Loose parts slide from a hopper onto a shaking chute that carries them forwards. This is the hopper's front wall, which also has to meter the flow. Sizes in mm: heights from the bench, distances from the hopper's vertical axis.

- Two side walls, joined to it for good. Their inner faces are at ±88.5 from height 320 down to 228, slope in to ±53.5 at 203, then drop straight.
- Their front edges lie at 80.3, slope in to 34.3 between the same heights, and drop straight.
- Chute: floor at 138.5, inner width 115. It shakes by 0.5, and the hopper must never touch it.
- The hopper can be set 4 lower or 25 higher. Over that travel the layer of parts leaving should go from about 5 to 30 deep.
- Contents: 3 litres of metal or hard plastic parts, 6 kg.
- Parts must not jam at the outlet. 200 a year.

The wall follows the side walls' edges, so one strip of 1.5 mm DC01 with bends at the funnel's top and at the throat does most of it. It is laser-cut, bent and welded to the sides, then powder coated. I cut it 0.2 mm short at each seam for the weld. On the slope, the edges therefore run straight from 53.3 mm from the middle, at the throat's corner, to 88.3 at the funnel's top. If they began to widen only past the throat's bend, 2 mm up the slope, the edge there would be 1.5 mm short, a gap as wide as the sheet is thick.

The slope drops 25 mm over 46 mm, or 28.5°. Metal and hard plastic slide on that; rubber would not.

The metering comes from a third bend. At height 166 the wall leans inwards by 30° and ends at 146, as a weir under the throat. Parts above the gap meet a sloping face that lifts them, and the gap widens right behind the weir's edge, which helps against jamming. The edge itself is cut square and points into the flow, so a part about as thick as the gap can still catch on it: the hopper must be set higher than that. The weir stands 7.5 mm above the chute's floor, so the hopper's travel sets the layer from 3.5 to 32.5 mm. At 106.6 mm wide, it keeps about 4 mm from each side of the chute.

CAD program (build123d, mm):

```python
"""Bin front."""

import math
from build123d import *

BOTH = (1, -1)
SHEET = 1.5
BEND_R = 1.5
BIN_HALF = (80.5, 88.5)
THROAT_HALF = (34.5, 53.5)
BIN_TOP, FUNNEL_Z, THROAT_Z, THROAT_END = 320, 228, 203, 166
WEIR_END, WEIR_LEAN = 146, 30  # the front wall ends in a weir that leans in under the throat; the hopper's travel sets it 3.5 to 32.5 above the chute's floor


def outline(corners):
    """A face through corners (x, y) or (x, y, radius)."""
    points, runs = [Vector(c[0], c[1]) for c in corners], []
    for k, corner in enumerate(corners):
        here = points[k]
        back, on = (points[k - 1] - here).normalized(), (points[(k + 1) % len(points)] - here).normalized()
        radius, half = corner[2] if len(corner) > 2 else 0, math.radians(back.get_angle(on)) / 2
        reach = radius / math.tan(half)
        runs.append((here + back * reach, here + (back + on).normalized() * (radius / math.sin(half) - radius), here + on * reach) if radius else (here,))
    edges = []
    for before, run in zip(runs[-1:] + runs, runs):
        if (run[0] - before[-1]).length > 1e-6:
            edges.append(Edge.make_line(before[-1], run[0]))
        if len(run) == 3:
            edges.append(Edge.make_three_point_arc(*run))
    return Face(Wire(edges))


def shifted(points, by, closed=False):
    """The polyline moved to its left."""
    points, out = [Vector(p[0], p[1]) for p in points], []
    for k, here in enumerate(points):
        ways = [(here - points[k - 1]).normalized()] if k or closed else []
        ways += [(points[(k + 1) % len(points)] - here).normalized()] if k < len(points) - 1 or closed else []
        middle = (ways[0] + ways[-1]).normalized()
        moved = here + Vector(-middle.Y, middle.X) * (by / middle.dot(ways[0]))
        out.append((moved.X, moved.Y))
    return out


def folded(line, t, radius):
    """The section of a bent sheet that lies to the left of line; a corner may give its own inside radius."""
    one, other = [p[:2] for p in line], shifted(line, t)
    for k in range(1, len(line) - 1):
        r = line[k][2] if len(line[k]) > 2 else radius
        a, b, c = (Vector(*p[:2]) for p in line[k - 1:k + 2])
        left = (b - a).cross(c - b).Z > 0
        one[k], other[k] = (*one[k], r + t * left), (*other[k], r + t * (not left))
    return outline(one + other[::-1])


def prism(face, plane, length, start=0, mode=Mode.ADD):
    """Extrudes a face, laid on plane, from start along the plane's normal."""
    extrude(plane.offset(start) * face, amount=length, dir=plane.z_dir, mode=mode)


SEAM = 0.2
FUNNEL = [Vector(BIN_HALF[k] - THROAT_HALF[k], FUNNEL_Z - THROAT_Z) for k in (0, 1)]


def bin_wall(k, end, *weir):
    """A wall of the bin, facing +x: k is 0 for front and rear, 1 for the sides. The walls meet corner to corner."""
    wide, narrow = BIN_HALF[1 - k] - SEAM, THROAT_HALF[1 - k] - SEAM
    with BuildPart() as wall:
        prism(folded([(BIN_HALF[k], BIN_TOP), (BIN_HALF[k], FUNNEL_Z), (THROAT_HALF[k], THROAT_Z), (THROAT_HALF[k], end), *weir], SHEET, BEND_R), Plane.XZ, 2 * wide, -wide)
        slope = Plane(origin=(THROAT_HALF[k], 0, THROAT_Z), x_dir=(FUNNEL[k].X, 0, FUNNEL[k].Y), z_dir=(-FUNNEL[k].Y, 0, FUNNEL[k].X))
        for s in BOTH:
            # The slope widens from corner to corner, through both bends, so that the seam stays narrow
            prism(outline([(0, s * narrow), (FUNNEL[k].length, s * wide), (0, s * wide)]), slope, 8, -4, Mode.SUBTRACT)
            prism(outline([(0, s * narrow), (0, s * wide), (-60, s * wide), (-60, s * narrow)]), slope, 70, -60, Mode.SUBTRACT)
    return wall.part


lean = math.radians(WEIR_LEAN)
tip = WEIR_END + SHEET * math.sin(lean)

result = bin_wall(0, THROAT_END, (THROAT_HALF[0] - (THROAT_END - tip) * math.tan(lean), tip))
```
